Design a clear, loose cover for a single-use cell culture dish. It keeps dust out, lets gas through at least 30 mm², and lifts with under 0.1 N.

Radii are from the dish axis, heights from the dish's rim.

- **Rim:** radius 26.5 to 27.4 mm, edges rounded 0.2 mm. The outer wall narrows downwards by 2° and ends 12.6 mm below. Leave at least 5 mm of it bare.
- **Dish stacked above:** three arc feet, each spanning 88°, 0.7 mm high, outer faces at radius 25.13 mm at the tips, drafted 10°. They bring 3 N and may slip 1 mm at most.
- **Handlers:** about 58 mm across, 6 to 10.5 mm high.

The lid must drop home from 1 mm off centre, and lie loose in the dish's mouth when laid on it upside down. It works at 37 °C in damp air. Quantity: 20 million a year.

A lid lying flat on the rim would close the gas path, so three lugs hold this one 0.3 mm up. Around the rim that opens about 50 mm². Three pads can't rock, and a tapered leg at each centres the lid, with 0.35 mm of play towards a leg and nearly 0.7 mm between two.

It is injection moulded in crystal polystyrene, with a 0.9 mm top and a 0.8 mm skirt. At about 3.3 g it lifts with 0.032 N. The height is 6 mm, so the skirt covers only 4.8 mm of wall. A bevel inside its edge moves the point where flat lands meet from 1.0 to 1.5 mm off centre.

Three arc ribs on top, 0.5 mm high, stop the feet above within 0.5 mm. The feet are taller, so they stand on the top and not on the ribs. At radius 25.9 mm the ribs also clear the dish's mouth by almost 0.3 mm when the lid is upside down. Each lug sits under the middle of a rib.

The part in FreeCAD (millimetres):

```python
"""Lid, right way up. Z = 0 is the skirt's lower edge; the dish's rim comes at z = 4.8."""

from math import cos, radians, sin, tan

import FreeCAD as App
import Part
from FreeCAD import Vector

WALL = 0.9  # lid top
INSIDE_R = 0.4  # inside corners
LIP_R = 0.2  # edges of the skirt's bead
LID_D = 58  # over the skirt
LID_H = 6
SKIRT = 0.8
LID_DRAFT = 1.5
SHOULDER_R = 0.6
BEAD = 0.2  # round the outside of the skirt's edge
BEAD_H = 1
LEAD_IN = 0.5  # bevel inside the skirt's edge
LEAD_IN_H = 0.8
SPOT_D = 2  # half-round pad under the top, on the gate's side
SPOT_H = 0.1  # stays 0.2 clear of the rim
RIBS = 3  # with a lug under each
RIB_ARC = 88
RIB_W = 0.7
RIB_DRAFT = 10
RIB_EDGE_R = 0.2
RIB_ROOT_R = 0.2
LID_RIB_R = 25.9
LID_RIB_H = 0.5
LUG_ANGLE = 30
LUG_L = 2.6
LUG_W = 0.7
VENT = 0.3  # slit between rim and lid
LEG_H = 2
LEG_D = 1.2
LEG_TIP_D = 0.1
LEG_SUNK = 0.15  # its axis lies in the skirt, so the tip runs out as a lead-in
CEILING_Z = LID_H - WALL
ORIGIN = Vector(0, 0, 0)
Z = Vector(0, 0, 1)


def lean(height, angle):
    return height * tan(radians(angle))


def lid_r(z):
    return LID_D / 2 - lean(z, LID_DRAFT)


def rounded_section(corners):
    """Face in the XZ plane from ((x, z), corner radius) pairs."""
    points = [Vector(x, 0, z) for (x, z), _ in corners]
    edges = []
    starts = []
    ends = []
    for i, (_, radius) in enumerate(corners):
        point = points[i]
        back = (points[i - 1] - point).normalize()
        ahead = (points[(i + 1) % len(points)] - point).normalize()
        if radius:
            half = back.getAngle(ahead) / 2
            start = point + back * (radius / tan(half))
            end = point + ahead * (radius / tan(half))
            middle = point + (back + ahead).normalize() * (radius / sin(half) - radius)
        else:
            start = middle = end = point
        starts.append((start, middle))
        ends.append(end)
    for i, (start, middle) in enumerate(starts):
        edges.append(Part.LineSegment(ends[i - 1], start).toShape())
        if corners[i][1]:
            edges.append(Part.Arc(start, middle, ends[i]).toShape())
    return Part.Face(Part.Wire(edges))


def arc_slot(radius, width, z):
    """Outline of an arc with round ends, from the X axis on."""
    centre = Vector(0, 0, z)
    start = Vector(radius, 0, z)
    end = Vector(radius * cos(radians(RIB_ARC)), radius * sin(radians(RIB_ARC)), z)
    return Part.Wire([
        Part.makeCircle(radius + width / 2, centre, Z, 0, RIB_ARC),
        Part.makeCircle(width / 2, end, Z, RIB_ARC, RIB_ARC + 180),
        Part.makeCircle(radius - width / 2, centre, Z, 0, RIB_ARC),
        Part.makeCircle(width / 2, start, Z, 180, 360),
    ])


def slot(x1, x2, width, z):
    """Outline of a slot along the X axis, its ends centred on x1 and x2."""
    r = width / 2
    return Part.Wire([
        Part.makeCircle(r, Vector(x2, 0, z), Z, -90, 90),
        Part.makeLine(Vector(x2, r, z), Vector(x1, r, z)),
        Part.makeCircle(r, Vector(x1, 0, z), Z, 90, 270),
        Part.makeLine(Vector(x1, -r, z), Vector(x2, -r, z)),
    ])


def polar(shape, angle):
    """Copies of shape round the Z axis; the first is turned by angle."""
    return [shape.rotated(ORIGIN, Z, angle + i * 360 / RIBS) for i in range(RIBS)]


def add_ribs(part, z, radius, height, angle):
    """Drafted arcs with round ends on the flat face at z; the first is centred on angle."""
    top_w = RIB_W - 2 * lean(height, RIB_DRAFT)
    rib = Part.makeLoft([arc_slot(radius, RIB_W, z), arc_slot(radius, top_w, z + height)], True, True)
    part = part.fuse(polar(rib, angle - RIB_ARC / 2)).removeSplitter()
    edges = [e for e in part.Edges if abs(e.CenterOfMass.z - z - height) < 1e-6]
    part = part.makeFillet(RIB_EDGE_R, edges)
    # The closed edge at z is the rim of the flat face
    roots = [e for e in part.Edges if abs(e.CenterOfMass.z - z) < 1e-6 and not e.isClosed()]
    return part.makeFillet(RIB_ROOT_R, roots)


ceiling_r = lid_r(CEILING_Z) - SKIRT
shoulder = (lid_r(LID_H), LID_H)
lead_in = [(lid_r(LEAD_IN_H) - SKIRT, LEAD_IN_H), (lid_r(0) - SKIRT + LEAD_IN, 0)]
bead = [(lid_r(0) + BEAD, 0), (lid_r(BEAD_H) + BEAD, BEAD_H), (lid_r(BEAD_H + BEAD), BEAD_H + BEAD)]
corner = (ceiling_r, CEILING_Z)
section = rounded_section([
    ((0, CEILING_Z), 0),
    (corner, INSIDE_R),
    *[(point, 0) for point in lead_in],
    *[(point, LIP_R) for point in bead],
    (shoulder, SHOULDER_R),
    ((0, LID_H), 0),
])
lid = section.revolve(ORIGIN, Z, 360)
lid = add_ribs(lid, LID_H, LID_RIB_R, LID_RIB_H, LUG_ANGLE)

# Lug pads
pad_x1 = ceiling_r - LUG_L + LUG_W / 2
pad_x2 = ceiling_r + LUG_W / 2
pad = Part.makeLoft([
    slot(pad_x1, pad_x2, LUG_W - 2 * lean(VENT, RIB_DRAFT), CEILING_Z - VENT),
    slot(pad_x1, pad_x2, LUG_W, CEILING_Z),
], True, True)
lid = lid.fuse(polar(pad, LUG_ANGLE)).removeSplitter()

# Lug legs
leg = Part.makeCone(LEG_TIP_D / 2, LEG_D / 2, LEG_H, Vector(ceiling_r + LEG_SUNK, 0, CEILING_Z - LEG_H))
lid = lid.fuse(polar(leg, LUG_ANGLE)).removeSplitter()

# Half-round pad
spot = Part.makeCone(
    SPOT_D / 2 - lean(SPOT_H, RIB_DRAFT), SPOT_D / 2, SPOT_H,
    Vector(0, ceiling_r - INSIDE_R, CEILING_Z - SPOT_H),
)
lid = lid.fuse(spot).removeSplitter()

result = lid
Part.show(result)
```
